On top of a robot's scissor lift lies a plate that joins the moving links to a flat deck carrying a 30 kg tote. From the robot's centre (X forward, Y left), two 15 mm rails, 150 mm long, hang under it at (114, ±105) on M3 screws that reach 4.5 mm beyond the rails' seats; two pivot blocks hang on M5 screws at (-174, 105), (-158, 129), (-158, -105) and (-174, -129); an M12 sensor stands at (50, -172); two clips for its cable hang on M4 screws at (-84, -156) and (0, -156); and the deck lies flush on top, held by M5 screws at (±182, ±60) and (±110, ±135), with M6 screw heads under it at (±130, ±200). The plate rides inside a bellows of 250 mm inner radius, every kilogram adds about 98 N to the lift's pull at the bottom, and 1,000 are made a year.

Weight counts here, so the plate is 6 mm of 6061-T6 with a 300 x 160 mm window between the rails, which saves almost 0.8 kg, or about 75 N of pull. The deck screwed on top stiffens it.

Outline and window are laser-cut. Milling is kept to two jobs:

- From below, seats 1 mm deep set the rails parallel, since a skewed pair would jam the sliding feet. They leave 5 mm of metal, so the rail screws' 4.5 mm of thread doesn't touch the deck.
- From above, counterbores 3 mm deep sink the pivot blocks' button heads, 2.75 mm high, so the deck lies flat.

The sides are cut off at Y ±184, clear of the screw heads at ±200. The radius of 236 mm stays 14 mm inside the bellows.

The part in OpenSCAD (millimetres):

```openscad
// Top plate.

$fn = 96;

EPS = 0.01;
SIDES = [1, -1];  // left and right, or front and rear
CLEAR_5 = 5.5;  // ISO 273, medium; M12 is closer
CLEAR_12 = 12.5;
BUSH_FLANGE = 1;
TOTE_SENSOR_X = 50;
TOTE_SENSOR_Y = -172;
PLATE_T = 6;
PLATE_R = 236;
PLATE_X = 200;
PLATE_Y = 184;
LINK_T = 8;
SIDE_PLAY = 0.1;
FLANGE_GAP = BUSH_FLANGE + SIDE_PLAY;
PIN_COLLAR_T = 2;
BLOCK_GAP = FLANGE_GAP + PIN_COLLAR_T;
INNER_Y = 131;  // inner faces of the links
OUTER_Y = INNER_Y + LINK_T + FLANGE_GAP;
FIXED_X = -166;
GUIDE_RAIL_L = 150;
GUIDE_RAIL_X = 114;
GUIDE_RAIL_Y = 105;
GUIDE_RAIL_SINK = 1;
GUIDE_RAIL_W = 15;
GUIDE_RAIL_HOLES = [-60, -20, 20, 60];
UPPER_BLOCK_W = 40;
UPPER_BLOCK_SCREWS = [[-8, 8], [8, 32]];
PLATE_CLIPS = [[-84, -156], [0, -156]];
PLATE_WINDOWS = [[-135, 165, -80, 80]];

function four(x, y) = [for (a = SIDES, b = SIDES) [a * x, b * y]];

RAIL_SCREWS = [for (s = SIDES, x = GUIDE_RAIL_HOLES) [GUIDE_RAIL_X + x, s * GUIDE_RAIL_Y]];
UPPER_BLOCK_FEET = [
    for (s = SIDES, p = UPPER_BLOCK_SCREWS)
        [FIXED_X + s * p[0], s * (OUTER_Y - BLOCK_GAP - UPPER_BLOCK_W + p[1])]
];
DECK_SCREWS = concat(four(182, 60), four(110, 135));

module holes(points, d, z0 = -EPS, z1 = PLATE_T + EPS) {
    for (p = points)
        translate([p[0], p[1], z0])
            cylinder(d = d, h = z1 - z0);
}

module window(x0, x1, y0, y1, radius) {
    translate([x0 + radius, y0 + radius])
        offset(r = radius)
            square([x1 - x0 - 2 * radius, y1 - y0 - 2 * radius]);
}

// The robot's plan: a circle with flats at the sides and at the ends.
module plan(r, y, corner, x) {
    offset(r = corner)
        offset(delta = -corner)
            intersection() {
                circle(r, $fn = 360);
                square([2 * x, 2 * y], center = true);
            }
}

module rail_seat(side) {
    x = GUIDE_RAIL_L / 2 + 5;
    y = side * GUIDE_RAIL_Y;
    w = GUIDE_RAIL_W / 2 + 0.05;
    window(GUIDE_RAIL_X - x, GUIDE_RAIL_X + x, y - w, y + w, 4.5);
}

// Milled seats that set the two rails parallel.
module rail_grooves() {
    for (s = SIDES)
        translate([0, 0, -EPS])
            linear_extrude(GUIDE_RAIL_SINK + EPS)
                rail_seat(s);
}

module top_plate_blank() {
    linear_extrude(PLATE_T)
        difference() {
            plan(PLATE_R, PLATE_Y, 10, PLATE_X);
            for (e = PLATE_WINDOWS)
                window(e[0], e[1], e[2], e[3], 20);
        }
}

difference() {
    top_plate_blank();
    rail_grooves();
    holes(RAIL_SCREWS, 3);
    holes(PLATE_CLIPS, 4);
    holes(DECK_SCREWS, 5);
    holes([[TOTE_SENSOR_X, TOTE_SENSOR_Y]], CLEAR_12);
    holes(UPPER_BLOCK_FEET, CLEAR_5);
    holes(UPPER_BLOCK_FEET, 10.5, z0 = PLATE_T - 3);
}
```
